A pool robot steers by letting one track lag at each reversal. The gear that drives this track must idle for most of a turn before its shaft takes it along, in both directions.

- Datum: the inner face of the shaft's head, outward positive.
- Shaft: a disc 23 mm across from 0 to 2 mm, then a 12.1 mm journal to 7.5 mm. A dog on it spans 35 degrees, out to 11.3 mm radius and up to 5.45 mm.
- It drives a ring gear with 66 internal teeth, module 2, 20 degrees, at 49 mm centres. The ring's web lies at 8.25 mm.
- Lost motion: at least 260 degrees.
- Torque: up to 2.4 N m for seconds, at 105 rpm.
- Runs in pool water with sand, without grease.
- 30,000 a year.

A 49 mm centre distance and a 66-tooth ring fix 17 teeth. They are 7.5 mm wide, which leaves 0.75 mm to the ring's web. At 2.4 N m the tooth force is 141 N, and the root sees 141 / (7.5 x 2 x 0.3) = 31 MPa. Acetal bears that and slides well in water; moulding forms the teeth and the dog together.

A recess, 23.25 mm across and 5.7 mm deep, takes the shaft's disc and dog. The gear runs on the disc at one end and on the journal, in a 12.25 mm bore, at the other. Between recess and tooth roots 2.9 mm of wall remains.

Its own dog also spans 35 degrees, so 360 - 35 - 35 = 290 degrees stay free. The dogs meet over about 5 x 3.2 mm at 8.8 mm mean radius, which makes 17 MPa at the peak. The teeth are 0.15 mm thin for backlash.

The model, in CadQuery:

```python
"""Loose pinion. Turns the ring gear once the shaft's dog has come round to its own.
Drawn about z, which points outward; the brief's datum lies at z = THRUST, which is 160.75."""

from math import acos, cos, degrees, pi, radians, sin, tan
import cadquery as cq

PLAY = 0.25  # between moulded faces that move
MODULE = 2
PINION_TEETH = 17
GEAR_WIDTH = 7.5
BACKLASH = 0.3
FRAME_OUT = 158.5
JOURNAL = 12
BUSH_FLANGE = 2
DOG, DOG_R, DOG_FOOT, DOG_TOP = 35, 11.5, 2, 5.7  # span of each dog in degrees, radius and top of the shaft's disc, depth of the recess
THRUST = FRAME_OUT + BUSH_FLANGE + PLAY  # where wheels and pinions begin


def bore(d, z0, z1):
    return cq.Workplane("XY", origin=(0, 0, z0)).circle(d / 2).extrude(z1 - z0)


def polar(r, angle):
    return r * cos(radians(angle)), r * sin(radians(angle))


def sector(inner, outer, foot, top, start, angle):
    """A part of a ring about z, anticlockwise from start."""
    return (
        cq.Workplane("XZ")
        .polyline([(inner, foot), (outer, foot), (outer, top), (inner, top)])
        .close()
        .revolve(angle, (0, 0), (0, 1))
        .rotate((0, 0, 0), (0, 0, 1), start)
    )


def gear_outline(plane, teeth, root, tip, thicker):
    """Involute teeth of 20 degrees between two radii, the first on the x axis."""
    pitch = MODULE * teeth / 2
    base = pitch * cos(radians(20))
    involute = lambda r: tan(acos(min(base / r, 1))) - acos(min(base / r, 1))
    half = lambda r: degrees((pi * MODULE / 2 + thicker) / (2 * pitch) + involute(pitch) - involute(r))
    start = max(root, base)
    middle = (start + tip) / 2
    outline = plane.moveTo(*polar(root, -half(start)))
    for k in range(teeth):
        centre = 360 * k / teeth
        if k:
            outline = outline.lineTo(*polar(root, centre - half(start)))
        if start > root:
            outline = outline.lineTo(*polar(start, centre - half(start)))
        outline = (
            outline.threePointArc(polar(middle, centre - half(middle)), polar(tip, centre - half(tip)))
            .lineTo(*polar(tip, centre + half(tip)))
            .threePointArc(polar(middle, centre + half(middle)), polar(start, centre + half(start)))
        )
        if start > root:
            outline = outline.lineTo(*polar(root, centre + half(start)))
    return outline.close()


def pinion_teeth():
    pitch = MODULE * PINION_TEETH / 2
    plane = cq.Workplane("XY", origin=(0, 0, THRUST))
    return gear_outline(plane, PINION_TEETH, pitch - 1.25 * MODULE, pitch + MODULE, -BACKLASH / 2).extrude(GEAR_WIDTH)


pinion = (
    pinion_teeth()
    .cut(bore(2 * DOG_R + PLAY, THRUST, THRUST + DOG_TOP))
    .cut(bore(JOURNAL + PLAY, THRUST, THRUST + GEAR_WIDTH))
    .union(sector(JOURNAL / 2 + 0.3, DOG_R + 1, THRUST + DOG_FOOT + PLAY, THRUST + DOG_TOP + 1, DOG, DOG))
)

result = pinion
```
